Heights are from the motor's mounting face.

- Job: passes the motor's torque to the first wheel of a servo's gear train.
- Motor shaft: 1.5 mm across, ending at 3.8 mm. The motor's own boss round it is 1 mm high.
- Wheel: 51 teeth, module 0.3, shift −0.3, 9.45 mm away, at 2.8 to 3.8 mm. It turns once for 4.25 turns of the motor.
- The motor goes in from below with this part already on it, through a bore that narrows to 4.72 mm. The bore's roof is at 4.1 mm.
- 8.8 mN·m at stall; 17,200 rpm unloaded. Greased.
- The fit on the shaft must hold without a key.
- 50,000 a year.

The ratio gives 12 teeth. A shift of +0.3 keeps them from undercut and makes the pinion 4.38 mm across, so it passes the 4.72 mm bore with 0.17 mm a side.

The tooth load is only 8.8 mN·m / 1.8 mm = 4.9 N, so brass is strong enough. It also comes as drawn pinion wire, with the teeth already on it. Each piece is then just faced, chamfered, drilled and cut off, with no hobbing of a part this small.

The bore is reamed to 1.48 mm, a press of 0.02 mm on the shaft. Under the tooth roots 0.78 mm of brass is left to hold that press. The pinion is 1.6 mm long, from 2.2 to 3.8 mm: flush with the shaft's end, clear of the motor's boss, and 0.6 mm longer than the wheel is thick, which gives the press more length.

The model, in CadQuery:

```python
"""Motor pinion. Its lower end is z = 0, which lies 2.2 mm above the motor's mounting face."""

import math
import cadquery as cq

PRESSURE_ANGLE = 20
MOTOR_PINION = (0.3, 12, 0.3, 0.02)


def tip_r(gear):
    return gear[0] * (gear[1] / 2 + 1 + gear[2])


def root_r(gear):
    return tip_r(gear) - 2.25 * gear[0]


BREAK = 0.1  # edge break
MOTOR_PINION_T = 1.6
MOTOR_PINION_BORE = 1.48


def turned(points):
    """A solid of revolution about Z through (radius, z) points."""
    return cq.Workplane("XZ").polyline(points).close().revolve(360, (0, 0, 0), (0, 1, 0))


def polar(r, angle):
    return r * math.cos(angle), r * math.sin(angle)


def tooth_outline(gear):
    """The outline of a set of involute teeth, of which one points along +X."""
    module, teeth, shift, thinning = gear
    alpha, pitch_r, step = math.radians(PRESSURE_ANGLE), module * teeth / 2, 2 * math.pi / teeth
    base_r, root, rim = pitch_r * math.cos(alpha), root_r(gear), tip_r(gear) + 0.01
    at_pitch = (module * (math.pi / 2 + 2 * shift * math.tan(alpha)) - thinning) / (2 * pitch_r)
    foot = root + 0.2 * module
    flank = []
    for r in (foot + (rim - foot) * k / 4 for k in range(5)):
        roll = math.acos(min(base_r / r, 1))
        flank.append((r, at_pitch + math.tan(alpha) - alpha - math.tan(roll) + roll))
    outline = cq.Workplane("XY").moveTo(*polar(foot, -flank[0][1]))
    for k in range(teeth):
        rising, falling = ([polar(r, k * step + side * half) for r, half in flank] for side in (-1, 1))
        outline = (
            outline.spline(rising[1:], includeCurrent=True)
            .lineTo(*falling[-1])
            .spline(falling[-2::-1], includeCurrent=True)
            .threePointArc(polar(root, (k + 0.5) * step), polar(foot, (k + 1) * step - flank[0][1]))
        )
    return outline.close()


def bore_profile(d, height, top=BREAK, bottom=BREAK):
    """A through bore with chamfered mouths, from its top down."""
    r = d / 2
    return [(r + top, height), (r, height - top), (r, bottom), (r + bottom, 0)]


def motor_pinion_profile():
    r, t = tip_r(MOTOR_PINION), MOTOR_PINION_T
    return [(r, 0), (r, t - BREAK), (r - BREAK, t), *bore_profile(MOTOR_PINION_BORE, t)]


teeth = tooth_outline(MOTOR_PINION).extrude(MOTOR_PINION_T)

result = turned(motor_pinion_profile()).intersect(teeth)
```
